Each fist of a boxing robot is a foam block held between two forearm plates. Posts through the foam must set the distance between the plates, so that tightening the screws doesn't crush it.

- The plates are 2 mm thick and lie on a motor's two discs, with inner faces 39.2 mm apart.
- A button-head M2.5 x 8 screw comes through each plate into each end of the post.
- The holes in the foam may be up to 8 mm wide.
- Three posts share a 25 N punch.
- Posts must be light, since they sit at the end of the arm.

With three in each fist, 1,800 are needed a year.

Length is what matters here: 39.2 mm, the width over the motor's discs, so that the plates stay parallel. I use 6 mm bright bar in 6061-T6, sawn, then faced to length in a collet. The bar's outside needs no turning, which helps at 1,800 a year.

Aluminium keeps the arm's end light and still gives a sound thread. The screw passes through 2 mm of plate and so enters 6 mm. Each end is tapped M2.5 to 8 mm, with a 2.05 mm pilot hole 10 mm deep to leave the tap some room. The middle 19 mm stays solid.

A 6 mm post leaves 1.75 mm of wall round the thread and a face wide enough to seat the plate. The 25 N punch is about 8 N a post, which is nothing for this section. Chamfers of 0.5 mm let the post slide into the foam without tearing it.

CAD program (OpenSCAD, mm):

```openscad
// Fist post.

$fn = 96;

M25 = 2.5;
SERVO_D = 34;
CASE = SERVO_D / 2;
DISC_UP = 2.6;
FORK = CASE + DISC_UP;  // half the width over both discs
POST_D = 6;
POST_THREAD = 8;
POST_PILOT = 2.05;
POST_CHAMFER = 0.5;
eps = 0.01;

// blind hole down from z = 0
module hole(d, depth) {
    translate([0, 0, -depth])
        cylinder(d = d, h = depth + eps);
}

module threaded_end() {
    hole(M25, POST_THREAD);
    hole(POST_PILOT, POST_THREAD + 2);
}

module post() {
    difference() {
        hull() {
            cylinder(d = POST_D - 2 * POST_CHAMFER, h = 2 * FORK);
            translate([0, 0, POST_CHAMFER])
                cylinder(d = POST_D, h = 2 * FORK - 2 * POST_CHAMFER);
        }
        translate([0, 0, 2 * FORK])
            threaded_end();
        mirror([0, 0, 1])
            threaded_end();
    }
}

post();
```
